- A long groove runs down each outer side of a linear stage's aluminium base. This part fills it.
- Groove, measured inwards from the wall's face: the mouth is 14.6 mm high and 1 mm deep. Behind it the groove widens to 18.2 mm high, on the same centreline, and ends 2.3 mm from the face.
- The groove is open at both ends until plates 388 mm apart close it.
- The part must stay in without tools or glue and must not stand out past the wall.
- It carries no load beyond handling.
- Dry factory air, 10 to 40 °C, fitted at about 20 °C.
- 3,000 a year.

The groove is open at its ends, so a constant section can slide in and hold itself. That suits a PVC extrusion cut to length.

The section is a flat T. Its face is 14.2 mm high and leaves 0.2 mm at each edge of the mouth. Edges 1 mm thick reach 1.6 mm behind each lip, in a space 1.3 mm deep, so the strip slides but cannot fall out. It is 2 mm thick in all and lies 0.3 mm below the wall's face.

The length is 387 mm, which leaves 0.5 mm at each end. PVC grows by roughly 387 × 70 × 10⁻⁶ × 20 = 0.5 mm between 20 and 40 °C, and the total gap of 1 mm takes that without bowing the strip.

The part in FreeCAD (millimetres):

```python
"""Side strip."""

import FreeCAD as App
import Part
from FreeCAD import Vector

base_len = 388
strip_h = 14.6
strip_t = 2
strip_play = 0.2
strip_end_play = 0.5
strip_undercut = 1.8
strip_edge_t = 1
ALONG = Vector(0, 1, 0)


def strip_section():
    """The strip's back lies on x = 0; its face fills the groove's mouth, and its edges reach behind both lips."""
    face = strip_h - 2 * strip_play
    z_face = face / 2
    z_edge = z_face + strip_undercut
    points = [
        Vector(0, 0, -z_edge),
        Vector(strip_edge_t, 0, -z_edge),
        Vector(strip_edge_t, 0, -z_face),
        Vector(strip_t, 0, -z_face),
        Vector(strip_t, 0, z_face),
        Vector(strip_edge_t, 0, z_face),
        Vector(strip_edge_t, 0, z_edge),
        Vector(0, 0, z_edge),
    ]
    return Part.Face(Part.makePolygon(points + [points[0]]))


strip_len = base_len - 2 * strip_end_play
strip = strip_section().extrude(ALONG * strip_len)
long_edges = [e for e in strip.Edges if abs(e.Length - strip_len) < 1e-6]
strip = strip.makeFillet(0.4, long_edges)

result = strip
Part.show(result)
```
